This part ties a toy robot's right thigh to the mechanism in its pelvis. Datum: the hip axis and the thigh's inner face; depths count inward from that face.

- A 4 mm steel shaft runs on the axis; swing ±10°.
- Thigh: a 3.8 mm pad with 4.1 mm holes 5.2 ahead of and behind the axis, a 2.6 mm hole 5.2 above it for a 2.3 × 10 screw, and a wire opening 5.2 below.
- Torso wall: a 15.4 mm round opening, at depths 0.3 to 1.9, split through the hip axis: the torso's front and rear halves close round it. The leg mustn't pull out of it.
- Rocker: a fork 7.2 mm wide, 22 above the axis, at depth 4.6.
- Arm rod: 3.6 mm thick with a 4.4 mm eye, 12 behind the axis, its middle at depth 8.4; up to 25 N. A web of the torso, at depth 11, keeps it on its pin.
- Two 0.8 mm wires, already soldered, pass through.
- Foot load: 30 N, 120 mm below the axis.
- 100,000 a year.

Four jobs meet at one axis, so one acetal moulding does them all and runs directly on the steel shaft.

A 15 mm drum turns in the torso's opening. Behind the wall it widens to 16.6 mm, which keeps the leg in. Two dogs of 4 × 6 mm with round ends, their long sides upright, carry the torque into the thigh and the screw only clamps: 30 × 120/10.4 = 346 N on each dog, or 17 MPa in shear. That is the part's hard-worked spot: spread over the dog's 3.6 mm, the load also bends it with 346 × 1.8 = 623 N mm. In a round 4 mm dog that would be 99 MPa at the root, and acetal yields at about 65; in the upright 6 mm it is 38 MPa. The thigh's round 4.1 mm holes don't take these dogs, so its designer is asked to lengthen them upright to 4.1 × 6.1 mm, on the same centres.

The finger is part of the 3.6 mm plate and ends in a 7 mm ball, which can tilt in the fork. It takes 30 × 120/22 = 164 N. It tapers from 13 mm at the root to 5.4 below the ball, so the stress stays fairly even and peaks at about 28 MPa.

The rod's pin is 4.2 mm across and 4 long, cored to avoid a sink. A 1.2 mm slit opens the wire hole to the edge, so the soldered pair is laid in from the side.

CAD program (build123d, mm):

```python
"""Right hip crank."""

import math
from functools import cache
from build123d import *

PIN_DRAFT = 0.7
PILOT_D = 1.8
SHAFT_D = 4.0
TORSO_Y = 3  # parting of the torso; hips and shoulders lie in it
HIP_Z = 158
HIP = (TORSO_Y, HIP_Z)
HIP_DRUM_D = 15
HIP_BOLT_R = 5.2
HIP_WIRE_D = 2.6
WIRE_SLIT = 1.2
DOG_W, DOG_L = 4, 6  # the long side stands upright, along the load
HIP_PAD = 3.8
HIP_PLATE = (2.8, 6.4)  # the crank's plate, from the thigh's face
FINGER, FINGER_W, BALL_D = 22, 13, 7
HIP_CRANK = 12
CRANK_PIN_D = 4.2
ROD_T = 3.6
CRANK_PIN_H = ROD_T + 0.4


def tan(angle):
    return math.tan(math.radians(angle))


def polar(r, angle, about=(0, 0)):
    return about[0] + r * math.cos(math.radians(angle)), about[1] + r * math.sin(math.radians(angle))


def both(points):
    """A symmetric outline from its half at +u."""
    return [*points, *((-u, v) for u, v in reversed(points) if u)]


def inset(points, by):
    """The polygon with all its sides moved in."""
    pairs = list(zip(points, [*points[1:], points[0]]))
    way = math.copysign(1, sum(a[0] * b[1] - a[1] * b[0] for a, b in pairs))
    normals = [Vector(a[1] - b[1], b[0] - a[0]).normalized() * way for a, b in pairs]
    moved = [Vector(*p) + (m + n) * (by / (1 + m.dot(n))) for p, m, n in zip(points, [normals[-1], *normals], normals)]
    return [(p.X, p.Y) for p in moved]


def prism(points, h0, h1, draft=1.0, at=None):
    """A drafted prism with this outline at height `at`; a positive draft narrows it upward."""
    at = h0 if at is None else at
    return Solid.make_loft([Wire.make_polygon([(u, v, h) for u, v in inset(points, (h - at) * tan(draft))]) for h in (h0, h1)], ruled=True)


def slab(u0, u1, v0, v1, h0, h1, draft=0.0, at=None):
    return prism([(u0, v0), (u1, v0), (u1, v1), (u0, v1)], h0, h1, draft, at)


def post(place, d, h0, h1, draft=0.0, at=None):
    """A round post, d across at height `at`; a positive draft narrows it upward."""
    r0, r1 = (d / 2 - (h - (h0 if at is None else at)) * tan(draft) for h in (h0, h1))
    base = Plane((*place, h0))
    return Solid.make_cone(r0, r1, h1 - h0, base) if draft else Solid.make_cylinder(r0, h1 - h0, base)


def turned(profile):
    """The (r, z) profile revolved about Z."""
    return Solid.revolve(Face(Wire.make_polygon([(r, 0, z) for r, z in profile])), 360, Axis.Z)


def cut(*tools):
    add([s for tool in tools for s in tool.solids()], mode=Mode.SUBTRACT, clean=False)


def join(*bodies):
    add([s for body in bodies for s in body.solids()], clean=False)


def dog(place, h0, h1):
    """A peg with round ends and a lead-in at its lower end; it has its full size at its root."""
    def outline(h, r):
        c = (DOG_L - DOG_W) / 2
        return Wire([Edge.make_line((r, -c, h), (r, c, h)), Edge.make_three_point_arc((r, c, h), (0, c + r, h), (-r, c, h)),
                     Edge.make_line((-r, c, h), (-r, -c, h)), Edge.make_three_point_arc((-r, -c, h), (0, -c - r, h), (r, -c, h))])
    r0, r1 = (DOG_W / 2 + (h - h0 - HIP_PAD) * tan(PIN_DRAFT) for h in (h0, h1))
    return Pos(*place) * Solid.make_loft([outline(h0, r0 - 0.3), outline(h0 + 0.3, r0), outline(h1, r1)], ruled=True)


def hip_points():
    """Round the hip's axis: the crank's screw, the way for the motor's wires and the two dogs."""
    return [polar(HIP_BOLT_R, angle, HIP) for angle in (90, 270, 0, 180)]


def crank_pin():
    r = CRANK_PIN_D / 2
    return turned([(0, 0), (r, 0), (r, CRANK_PIN_H - 0.6), (r - 0.4, CRANK_PIN_H), (0, CRANK_PIN_H)])


@cache
def make_right_hip_crank():
    """Its drum is screwed to the thigh, its finger works the rocker, its pin the arm rod."""
    low, high = HIP_PLATE
    screw, wires, *dogs = ((u - HIP[0], v - HIP[1]) for u, v in hip_points())
    with BuildPart() as crank:
        with BuildSketch(Plane.XY.offset(low)):
            Circle(HIP_DRUM_D / 2 + 0.8)
            SlotCenterPoint((HIP_CRANK / 2, 0), (HIP_CRANK, 0), 6.6)
            Polygon(*both([(FINGER_W / 2, 0), (FINGER_W / 2, 8), (2.7, FINGER - 2.6), (2.7, FINGER)]), align=None)
        extrude(amount=high - low)
        join(post((0, 0), HIP_DRUM_D, 0, low), post((0, 0), HIP_DRUM_D + 1.6, low - 0.5, low), Pos(HIP_CRANK, 0, high) * crank_pin())
        join(*(dog(p, 0.2 - HIP_PAD, 1) for p in dogs), Pos(0, FINGER, (low + high) / 2) * Solid.make_sphere(BALL_D / 2) & post((0, FINGER), BALL_D + 1, low, high))
        cut(post((0, 0), SHAFT_D + 0.15, -1, 9), post(screw, PILOT_D, -1, 9), post(wires, HIP_WIRE_D, -1, 9), post((HIP_CRANK, 0), PILOT_D, 0, 12), *(post(p, 3, 1.8, 9) for p in dogs))
        cut(slab(-WIRE_SLIT / 2, WIRE_SLIT / 2, -HIP_DRUM_D, wires[1], -1, 9))  # the motor's wires are laid in from the side
    return crank.part


result = make_right_hip_crank()
```
